- Guides a steel slide sideways in a telescopic fork, without grease, in a clean room.
- It bears on the hard, flat floor of a roller track. The free flat band there is 8.7 mm high at the narrowest place.
- Datum: the centre of the block's place on that floor.
- Behind it, a wall stands 18 mm from the track floor. Two M8 set screws come through, 11 mm either side of the datum, each ending in a dog point 5.5 mm across and 4 mm long.
- The screws press the block forward to set the play and to take up wear. They must also hold it, with no other fastener.
- Rollers begin 19 mm either side of the datum.
- The track covers the whole block over the working stroke. At the end of an overrun, the track's end can stand at the datum, so that only half of the block is covered.
- Load: about 450 N at worst, in an overrun. Speed: up to 390 mm/s, both ways.
- Needed: 960 a year.

Dry sliding on steel calls for a plastic with low friction, so the block is polyethylene. It is milled from sheet, since it is a plain box with two holes.

It is 34 mm long, which leaves 2 mm to the roller on each side. It is 10 mm high, with its front edges bevelled by 1.5 mm. The sliding face is then 31 × 7 mm and stays within the 8.7 mm band. The bevels also let it ride over the track without scraping. On the whole face, the pressure is 450 / (31 × 7) = 2.1 MPa. At the end of an overrun only half of the block is covered, and it is at most 450 / (15.5 × 7) = 4.1 MPa. Polyethylene yields at 20 MPa or more, so it bears this.

The two flat-bottomed holes grip the dog points, so that the block needs no thread in plastic. A standard 5.5 mm dog point may measure only 5.2 mm, and would sit 0.2 mm loose in a 5.4 mm hole. The holes are therefore 5.1 mm wide, which grips any such point by 0.1 to 0.4 mm. They are 4 mm deep. At 9 mm thick, that leaves 5 mm in front of the points, part of which can wear away. That part is about 0.8 mm: the bevels make the face 2 mm higher for each millimetre worn, and it then fills the 8.7 mm band, so the block must be changed.

The part in CadQuery (millimetres):

```python
"""Guide block. Side guide, pushed onto the dog points of two screws that set its play from outside and take up its wear.

Its top face slides on the floor of a roller track, which covers all of it over the working stroke and at least half in an overrun.
The origin is the middle of the back, where the screws enter; the brief's datum is the middle of the top face, at z = 9. The track runs along x."""

import cadquery as cq

GUIDE_L, GUIDE_H, GUIDE_T, GUIDE_PITCH, GUIDE_NOSE = 34, 10, 9, 22, 1.5
GUIDE_DOG = (5.5, 4)
MOUTH = 0.4  # lead-in chamfer of tapped, reamed and flat-bottomed holes
GUIDE_GRIP = 0.4  # under the dog point's nominal size; a standard point may be 0.3 thinner, and is still gripped by 0.1

guide = (
    cq.Workplane("XY")
    .box(GUIDE_L, GUIDE_H, GUIDE_T, centered=(True, True, False))
    .faces(">Z")
    .edges()
    .chamfer(GUIDE_NOSE)
    .copyWorkplane(cq.Workplane("XY"))
    .pushPoints([(-GUIDE_PITCH / 2, 0), (GUIDE_PITCH / 2, 0)])
    .circle((GUIDE_DOG[0] - GUIDE_GRIP) / 2)
    .cutBlind(GUIDE_DOG[1])
    .faces("<Z")
    .edges("%CIRCLE")
    .chamfer(MOUTH)
)

result = guide
```
